An acetal roller that a tyre's sidewall runs against needs an axle. Lengths are from the front face of its bracket.

- The bracket has two ears, each 3.04 mm thick, with outer faces at 0 and 114 mm. Both have 8 mm holes; the front one is countersunk at 90 degrees to 9.5 mm.
- The roller is 106 mm long with an 8 mm bore and turns freely between the ears.
- The tyre presses with 1 kN across the roller and scuffs it lengthwise in either direction. Both ears should share that scuff.
- Nothing may stand out at the front, where the tyre passes. Behind the rear ear there is room for a few millimetres.
- It goes in from the front and comes out with hand tools. Damp workshop; 300 a year.

To make both ears share the lengthwise scuff, the axle has to hold them from outside. At the front it has a 9 mm countersunk head that lies in the ear, its face 0.1 mm deep. At the rear, a groove 6 mm across and 0.8 mm wide takes an E-clip, 0.5 mm behind the ear, which leaves room for shim washers.

With that gap left empty and the head's face level with the ear's, two needs would be missed. With the 0.7 mm clip's play in its groove, the axle could slide 0.6 mm: its head would then stand 0.6 mm out at the front, and one ear would take the scuff alone until the ears had spread by as much. So shim washers, 8 x 14 mm, go between the rear ear and the clip: 0.5 mm in all for a bracket of 114 mm, which leaves 0.6 - 0.5 = 0.1 mm of play. Folded ears can be a few tenths out, so pick the shims for each bracket, in steps of 0.1 mm, to leave at most 0.1 mm. At the end of that play the head's face is flush, and the ears share the scuff once they have spread by 0.1 mm.

The shank is 7.8 mm, 0.2 mm under the holes, so the roller turns freely. Taking the load as spread over the roller, the bending moment is about 14.5 N m: 14,500 / 46.6 mm³ = 310 MPa. A load on the middle alone would give up to 595 MPa if the roller did not help to carry it. Cold-drawn 11SMnPb30 yields at around 400 MPa, so the axle needs a test.

This steel turns cleanly, and the part needs no weld. It is 117.9 mm long, which leaves 2.7 mm of metal behind the groove to back the clip.

CAD program (OpenSCAD, mm):

```openscad
// Sidewall axle. Holds both of the bracket's ears between its countersunk head and its clip, with shim washers under the clip, so that they share the tyre's scuff along the roller.

$fn = 96;

CUT_PLAY = 0.2;
LEAD = 0.5;
AXLE_D = 8;
BRACKET_L = 114;
// the rear end's place, from the front ear's face; the head lies within that ear
AXLE_L = 118;
AXLE_HEAD_D = 9;
AXLE_SINK = 9.5;
CLIP_GROOVE = 6;
CLIP_GROOVE_W = 0.8;
CLIP_GAP = 0.5;  // for shim washers 8 x 14, picked for each bracket
AXLE_PLAY = 0.1;  // the most that the shims leave; the head's face lies this deep, so that it never stands out
CLIP_AT = BRACKET_L + CLIP_GAP;

d = AXLE_D - CUT_PLAY;
land = (AXLE_SINK - AXLE_HEAD_D) / 2;

rotate_extrude()
    polygon([
        // countersunk head
        [0, AXLE_PLAY],
        [AXLE_HEAD_D / 2, AXLE_PLAY],
        [AXLE_HEAD_D / 2, land],
        [d / 2, land + (AXLE_HEAD_D - d) / 2],
        // clip groove
        [d / 2, CLIP_AT],
        [CLIP_GROOVE / 2, CLIP_AT],
        [CLIP_GROOVE / 2, CLIP_AT + CLIP_GROOVE_W],
        [d / 2, CLIP_AT + CLIP_GROOVE_W],
        // chamfered rear end
        [d / 2, AXLE_L - LEAD],
        [d / 2 - LEAD, AXLE_L],
        [0, AXLE_L]
    ]);
```
